The nose of a hospital robot needs a skin that hides its frame and lets its sensors see. From the robot's centre and the floor: it screws to a steel wall 309 ahead with two M6 screws, 105 either side and 195 high. A safety scanner stands 316 ahead and 205 left, and needs a free view from 176 to 206 high around the front. Two depth cameras look out 66 either side, 360 ahead and 115 high, turned 28 degrees inward and 16 degrees up. Signal lamps with 38 × 18 snap-in bodies go near both corners. Bumpers overhang from 274 up, and the robot is 560 wide here. Proximity sensors in the bumpers, 183 either side, look down and out past the skin. Between the bumpers the skin ends under a top cover at 296. A strip of status lights sits above the scanner's view, and its 3 mm lead goes in 160 right and 206 high. Front casters, 188 either side, can rise to 140 high just behind the skin. 200 a year are needed for five years, in a plain colour that survives wiping.

A thousand pieces with sensor openings, lamp holes and a shaped nose justify a mould, so the cover is PC-ABS, 3 mm thick and coloured through.

The mould opens straight forward. Ledges and roofs lean 3 degrees for it, and no slides are needed.

A deep waist between a lower and an upper band gives the scanner its view. Round the scanner the ledge is cut away at 46 mm radius, and its edge is plain: a lip 1.5 high would rise to 178.5 toward the middle, 2.5 mm into the view. The side cover carries this edge on past the seam, and its designer is asked to leave off the lip there too. A ledge that leans only forward, from 177 at the waist, would still reach in by 1 mm, so between the scanner and the nose it also falls toward the middle. At the waist it is down to 176 where the cut-away ends, and to 174.6 at the nose's neck. The side cover's ledge also starts from 177 at its waist, so its designer is asked to let it fall toward the middle of the side in the same way.

The view is still not wholly free. The neck, up to 29 mm proud of the waist, hides the last 12 degrees along the front. The cameras' leads come down inside it, because elsewhere the waist leaves only 4 mm before the steel wall. Even a neck 10 mm proud, just enough for the leads, would hide 5 degrees. The neck's edge is 139 mm across from the scanner and the skin's right side 485, so there the shadow reaches 485 × 29 / 139 = 101 mm ahead of the waist, or 27 mm ahead of the skin. Beyond that corner it widens, so the second scanner, at the rear right, must cover the right side. It is for the lead engineer to accept this, or to have the leads taken through the steel wall so that the neck can end below the view.

The nose is a bowl whose two cheeks face the way the cameras look, so each camera sees squarely through a 16 mm slot. The slots are bevelled to 20.5 mm, which keeps their edges out of the picture.

The lower edge turns in by 12 mm for stiffness, but only by 6 beyond 135 from the middle, where the casters rise. The M6 screws sit in 4 mm deep pockets that bring the wall onto the steel, with 8 mm holes to take up tolerance.

The model, in build123d:

```python
"""Front cover, from the robot's centre and the floor. It is drawn facing -y, the way its mould opens, with the robot's left at +x."""

import functools
import math
from collections import namedtuple
from build123d import *

SIDES = (-1, 1)
LOW = (Align.CENTER, Align.CENTER, Align.MIN)
HALF_LENGTH, HALF_WIDTH, BASE_HEIGHT, CORNER_R = 390, 280, 300, 52
WALL, RETURN, SEAM_GAP = 3, 12, 0.3
RELIEF_RETURN, RELIEF_FROM = 6, 135  # the lower edge turns in less at the front corners, where the casters rise with the bogies
WAIST_X, WAIST_Y = 316, 205  # the scanners stand on two corners of the waist
BLOCK_X, BLOCK_Y = 220, 110  # where the corner blocks begin
SEAM_X = 339
LEDGE_SLOPE, EDGE_DRAFT = 0.052, 0.03  # 3 degrees on ledges and roofs
BAND_FOOT_Z, LEDGE_Z, ROOF_Z = 123, 177, 213  # heights at the waist wall; these faces slope from there
BLOCK_TOP_Z, PANEL_TOP_Z, RIM_TOP_Z = 277, 297.8, 228
BAND_LOW_Z, UPPER_LOW_Z = 127, 217  # heights at the outline
BUMPER_Z, BUMPER_TOP_Z = 274, 296
SCOOP_WIDTH, SCOOP_Z, SCOOP_DEPTH = 96, 252, 12
LAMP_FROM_BLOCK = 41
LAMP_Z = 235
LAMP_HOLE = (38, 18)
COVER_SCREW_Z, COVER_HOLE, POCKET_D, POCKET_DEPTH = 195, 8, 19, 4
SCANNER_PAD_R, SCANNER_PAD_DROP, SCANNER_HOLE_R = 71, 6, 46
VIEW_TURN = 25  # degrees by which the ledge's fall turns toward the nose: at the scanner's hole it is then down to 176, under the view
SKIRT_Z, SKIRT_LEAN, SKIRT_TAPER, SKIRT_BEVEL = 34, 0.056, 0.098, 13
GUSSET_SLOPE = 0.56
PANEL_CORNER = 215  # the rear cover is open beyond this, for the control panel
Cover = namedtuple("Cover", "half depth block waist_half waist fan recess screw scanner bulge skirt")
SIDE = Cover(HALF_LENGTH + 40, HALF_WIDTH, BLOCK_X, WAIST_X, WAIST_Y, (0,), (16, 6), 188, -1, (128, 226), (189, 262.5))
FRONT = Cover(HALF_WIDTH, HALF_LENGTH, BLOCK_Y, WAIST_Y, WAIST_X, (0, 30, 60), (5, 24), 105, 1, (95, None), None)
REAR = FRONT._replace(bulge=(95, 345), skirt=(81, 374))  # middle of the rear cover
NOSE_TOP, NOSE_CHIN, NOSE_FOOT_Z, NOSE_FOOT_HALF = (64, 345, 176), (64, 383.5, 57), 46, 76.5
NOSE_LEAN, CHEEK_TURN, BOWL_FLOOR_SLOPE, CHIN_SLOPE, JAW_TURN, JAW_LEAN, NOSE_TAPER = 0.18, 0.53, 0.76, 1.33, 1.1, 0.116, 0.24
CHEEK_LEAN = (NOSE_CHIN[1] - NOSE_TOP[1]) / (NOSE_TOP[2] - NOSE_CHIN[2])
SLOT_ENDS, SLOT_WIDTH, SLOT_BEVEL = ((55, 84), (72, 149)), 16, (20.5, 2.5)
STRIP_HOLE = 5
STRIP_HOLE_Z = 206


def outline(points, radius=0):
    """A polygon; a point's third number, or else radius, rounds that corner."""
    turn = sum(a[0] * b[1] - b[0] * a[1] for a, b in zip(points, [*points[1:], points[0]]))
    with BuildSketch() as sketch:
        Polygon(*[p[:2] for p in (points if turn > 0 else points[::-1])], align=None)
        for p in points:
            if r := p[2] if len(p) > 2 else radius:
                fillet(sketch.vertices().sort_by_distance((p[0], p[1], 0))[0], r)
    return sketch.sketch


def block(x0, x1, y0, y1, z0, z1, mode=Mode.ADD):
    with Locations(((x0 + x1) / 2, (y0 + y1) / 2, (z0 + z1) / 2)):
        Box(abs(x1 - x0), abs(y1 - y0), abs(z1 - z0), mode=mode)


def rod(diameter, z0, z1, at=((0, 0),), plane=Plane.XY, mode=Mode.ADD):
    """Round bars along the plane's normal, from z0 to z1."""
    with Locations(*[plane.location * Pos(x, y, (z0 + z1) / 2) for x, y in at]):
        Cylinder(diameter / 2, abs(z1 - z0), mode=mode)


def bore(diameter, z0, z1, at=((0, 0),), plane=Plane.XY):
    rod(diameter, z0, z1, at, plane, Mode.SUBTRACT)


def placed(origin, z_dir=(0, 0, 1), x_dir=None):
    return Plane(origin=origin, z_dir=z_dir, x_dir=x_dir or ((0, 1, 0) if abs(z_dir[0]) > 0.9 else (1, 0, 0))).location


def facet(out, across=0, height=0, per_across=0.0, per_height=0.0, side=1):
    """A face of a cover that stands `out` from the middle at that place, and changes at the given rates."""
    return Plane(origin=(side * across, -out, height), z_dir=(-side * per_across, -1, -per_height))


def flank(cover, half, height, per_height):
    """Both flanks of a skirt or tab, `half` from the middle at that height."""
    return [Plane(origin=(s * half, -cover.depth, height), z_dir=(s, -EDGE_DRAFT, -per_height)) for s in SIDES]


def slopes(cover, height, way):
    """A ledge (way 1) or a roof (-1) that thins outward, and fans round the corners."""
    turns = [(s, math.radians(a)) for a in cover.fan for s in (SIDES if a else (1,))]
    return [Plane(origin=(s * cover.waist_half, -cover.waist, height), z_dir=(s * LEDGE_SLOPE * math.sin(a), -LEDGE_SLOPE * math.cos(a), way)) for s, a in turns]


def faceted(facets, inset=0.0, start=None):
    """What lies behind all the facets."""
    with BuildPart() as body:
        if start:
            add(start)
        else:
            block(-HALF_LENGTH - 20, HALF_LENGTH + 20, -HALF_LENGTH - 60, -WAIST_Y / 2, -40, BASE_HEIGHT + 70)
        for plane in facets:
            split(bisect_by=plane.offset(-inset), keep=Keep.BOTTOM)
    return body.part


def scanner_round(cover, radius, z0, z1):
    """A round about the scanner that opens toward the inside."""
    with BuildPart() as body:
        with BuildSketch(Plane.XY.offset(z0)):
            with Locations((cover.scanner * cover.waist_half, -cover.waist)):
                Circle(radius)
                lean = math.radians(4)
                x, y = radius * math.cos(lean), -radius * math.sin(lean)
                add(outline([(-x, y), (x, y), (x + 90 * math.tan(lean), y + 90), (-x - 90 * math.tan(lean), y + 90)]))
        extrude(amount=z1 - z0)
    return body.part


def nose_bodies(inset):
    across, out, height = NOSE_TOP
    back = facet(out, 0, height, 0, -NOSE_LEAN)
    jaws = [facet(NOSE_CHIN[1], across, NOSE_CHIN[2], -JAW_TURN, JAW_LEAN, s) for s in SIDES]
    rim = faceted([*jaws, facet(NOSE_CHIN[1], 0, NOSE_CHIN[2], 0, CHIN_SLOPE), *slopes(FRONT, LEDGE_Z, 1)[:1]], inset)
    cheeks = [facet(out, across, height, CHEEK_TURN, -CHEEK_LEAN, s) for s in SIDES]
    bowl = [faceted([f], inset, rim) for f in (back, *cheeks, facet(NOSE_CHIN[1], 0, NOSE_CHIN[2], 0, -BOWL_FLOOR_SLOPE))]
    neck = [back, *[facet(FRONT.waist, FRONT.bulge[0], 0, -1, 0, s) for s in SIDES]]
    return [*bowl, faceted(neck, inset)]


def skirt_bodies(cover, inset):
    half, out = cover.skirt
    bevels = [facet(out, half - SKIRT_BEVEL, SKIRT_Z, -1, 2 * SKIRT_TAPER, s) for s in SIDES]
    skirt = [facet(out, 0, SKIRT_Z, 0, SKIRT_LEAN), *bevels, *slopes(cover, LEDGE_Z, 1)[:1]]
    bulge = [facet(cover.bulge[1]), *[facet(cover.waist, cover.bulge[0], 0, -1, 0, s) for s in SIDES]]
    return [faceted(skirt, inset), faceted(bulge, inset)]


def plan_body(cover, inset):
    with BuildPart() as body:
        with BuildSketch(Plane.XY.offset(-40)):
            RectangleRounded(2 * (cover.half - inset), 2 * (cover.depth - inset), CORNER_R - inset)
        extrude(amount=BASE_HEIGHT + 110)
        split(bisect_by=Plane.XZ.offset(WAIST_Y / 2), keep=Keep.TOP)
    return body.part


def turned_round(plane):
    return Plane(origin=plane.origin, z_dir=-plane.z_dir)


@functools.cache
def lower_form(cover, inset):
    """Lower band with its skirt or nose, and the waist."""
    band = faceted(slopes(cover, LEDGE_Z, 1), inset, plan_body(cover, inset))
    with BuildPart() as form:
        add(faceted([facet(cover.waist)], inset))
        for side in SIDES:
            add(faceted([facet(cover.depth, cover.block, 0, 1, 0, side)], inset, band))
        for body in skirt_bodies(cover, inset) if cover.skirt else nose_bodies(inset):
            add(body)
        if cover is FRONT:  # between scanner and nose the ledge also falls toward the middle, out of the scanner's view
            turn = math.radians(VIEW_TURN)
            ledge = Plane(origin=(cover.waist_half, -cover.waist, LEDGE_Z), z_dir=(-LEDGE_SLOPE * math.sin(turn), -LEDGE_SLOPE * math.cos(turn), 1))
            add(faceted([turned_round(f) for f in (Plane.YZ, facet(cover.waist), ledge)], -inset), mode=Mode.SUBTRACT)
            add(body)  # the neck, last of the nose's bodies, stays whole for the cameras' leads
    return form.part


@functools.cache
def cover_form(cover, inset):
    """The cover as a solid body; with an inset, the room behind its wall."""
    low, high = cover.recess
    lean = (low - high) / (BUMPER_TOP_Z - UPPER_LOW_Z)
    recess = [facet(cover.depth - low, 0, UPPER_LOW_Z, 0, lean), *[facet(cover.depth, cover.block, 0, 1, 0, s) for s in SIDES]]
    scoop_floor = facet(cover.depth, 0, SCOOP_Z, 0, -SCOOP_DEPTH / (BUMPER_Z - SCOOP_Z))
    scoops = [[scoop_floor, facet(cover.depth, cover.block, 0, -1, 0, s), facet(cover.depth, cover.block + SCOOP_WIDTH, 0, 1, 0, s)] for s in SIDES]
    with BuildPart() as upper:
        add(faceted(slopes(cover, ROOF_Z, -1), inset, plan_body(cover, inset)))
        for hollow in (recess, *scoops):
            add(faceted([turned_round(f) for f in hollow], -inset), mode=Mode.SUBTRACT)
        add(faceted(slopes(cover, ROOF_Z - SCANNER_PAD_DROP, -1), inset, scanner_round(cover, SCANNER_PAD_R - inset, LEDGE_Z, LAMP_Z)))
    half, foot, taper = (cover.skirt[0], SKIRT_Z, SKIRT_TAPER) if cover.skirt else (NOSE_FOOT_HALF, NOSE_FOOT_Z, NOSE_TAPER)
    sole = Plane(origin=(0, -cover.depth + 20, foot), z_dir=(0, -EDGE_DRAFT, -1))
    with BuildPart() as profile:  # as seen from the front: band, gussets, skirt
        add(faceted(slopes(cover, BAND_FOOT_Z, -1), inset))
        add(faceted([*flank(cover, cover.block, BAND_LOW_Z, GUSSET_SLOPE), sole], inset))
        add(faceted([*flank(cover, half, foot, taper), sole], inset))
    with BuildPart() as form:
        add(lower_form(cover, inset))
        add(profile.part, mode=Mode.INTERSECT)
        add(upper.part)
        with Locations(*[placed((s * cover.screw, -cover.waist + POCKET_DEPTH + inset, COVER_SCREW_Z), (0, -1, 0)) for s in SIDES]):
            Cone(POCKET_D / 2 + inset, POCKET_D / 2 + inset + 0.2, POCKET_DEPTH + 0.1, align=LOW, mode=Mode.SUBTRACT)
    return form.part


@functools.cache
def cover_backs(cover):
    """The hollows that open to the inside: behind the wall, behind the turned-in lower edge, and round the scanner."""
    edge_top = Plane.XY.offset(BAND_LOW_Z + 2 * WALL)
    under = faceted([edge_top], 0, lower_form(cover, RETURN))
    reliefs = [faceted([edge_top, facet(cover.depth, RELIEF_FROM, 0, 1, 0, s)], 0, lower_form(cover, RELIEF_RETURN)) for s in SIDES if cover is FRONT]
    return [cover_form(cover, WALL), under, *reliefs, scanner_round(cover, SCANNER_HOLE_R, LEDGE_Z - 12, UPPER_LOW_Z + 8)]


@functools.cache
def cover_share(cover):
    """The part of the ring of covers that is this one's, from seam to seam."""
    slant = (SEAM_X - WAIST_X) / (HALF_WIDTH - WAIST_Y)
    if cover is SIDE:
        edge = [(WAIST_X - SEAM_GAP - 30 * slant, WAIST_Y - 30), (WAIST_X - SEAM_GAP + 140 * slant, WAIST_Y + 140)]
    else:
        edge = [(WAIST_Y - 11, WAIST_X - 30), (WAIST_Y - WALL - 1, WAIST_X + 0.6), (WAIST_Y + 1, WAIST_X + 0.6), (WAIST_Y + 141, WAIST_X + 0.6 + 140 * slant), (WAIST_Y + 141, HALF_LENGTH + 60)]
    with BuildPart() as share:
        with BuildSketch(Plane.XY.offset(-40)):
            add(outline([*[(a, -d) for a, d in edge], *[(-a, -d) for a, d in edge[::-1]]]))
        extrude(amount=BASE_HEIGHT + 110)
    return share.part


def lamp_places(cover):
    return [placed((s * (cover.block + LAMP_FROM_BLOCK), -cover.depth, LAMP_Z), (0, -1, 0)) for s in SIDES]


def strip_hole(cover):
    """Where the status light's lead goes in, at the end without a scanner."""
    return -cover.scanner * (cover.waist_half - 45)


def cover_shell(cover):
    with BuildPart() as top:  # the upper edge runs under the bumpers and the top cover
        corner = [Plane(origin=(-PANEL_CORNER, -cover.depth, 0), z_dir=(-1, -EDGE_DRAFT, 0))] if cover is REAR else []
        add(faceted([*slopes(cover, BLOCK_TOP_Z, 1), *corner]))
        gate_land = Plane.XY.offset(PANEL_TOP_Z - LEDGE_SLOPE * (cover.depth - cover.recess[1] - cover.waist))
        add(faceted([*slopes(cover, PANEL_TOP_Z, 1)[:1], gate_land, *flank(cover, cover.block - 0.8, 0, 0)]))
        if corner:
            add(faceted(slopes(cover, RIM_TOP_Z, 1)))
    with BuildPart() as shell:
        add(cover_form(cover, 0))
        add(cover_share(cover), mode=Mode.INTERSECT)
        add(top.part, mode=Mode.INTERSECT)
        for hollow in cover_backs(cover):
            add(hollow, mode=Mode.SUBTRACT)
        with BuildSketch(*[place * Pos(0, 0, -WALL - 1) for place in lamp_places(cover)]):
            RectangleRounded(*LAMP_HOLE, 3)
        extrude(amount=WALL + 2, taper=-1, mode=Mode.SUBTRACT)
        bore(COVER_HOLE, cover.waist - 10, cover.waist, [(s * cover.screw, COVER_SCREW_Z) for s in SIDES], Plane.XZ)
        with Locations(placed((strip_hole(cover), -cover.waist + WALL, STRIP_HOLE_Z), (0, -1, 0))):
            Cone(STRIP_HOLE / 2, STRIP_HOLE / 2 + 0.1, WALL + 0.1, align=LOW, mode=Mode.SUBTRACT)
    return shell.part


def cheek_out(across, height):
    return NOSE_TOP[1] + CHEEK_TURN * (across - NOSE_TOP[0]) + CHEEK_LEAN * (NOSE_TOP[2] - height)


@functools.cache
def make_front_cover():
    with BuildPart() as cover:
        add(cover_shell(FRONT))
        for side in SIDES:
            (a0, z0), (a1, z1) = SLOT_ENDS
            with BuildSketch(Plane.XZ.offset(NOSE_TOP[1])):  # the cameras look through these
                SlotCenterPoint((side * (a0 + a1) / 2, (z0 + z1) / 2), (side * a1, z1), SLOT_WIDTH - 0.6)
            extrude(amount=35, taper=-1, mode=Mode.SUBTRACT)
            ends = [Vector(side * a, -cheek_out(a, z), z) for a, z in SLOT_ENDS]
            with BuildSketch(Plane(origin=(ends[0] + ends[1]) / 2, x_dir=ends[1] - ends[0], z_dir=(-side * CHEEK_TURN, -1, CHEEK_LEAN))):
                SlotCenterToCenter((ends[1] - ends[0]).length - 1, SLOT_BEVEL[0])
            extrude(amount=-SLOT_BEVEL[1], taper=45, mode=Mode.SUBTRACT)
    return cover.part


result = make_front_cover()
```
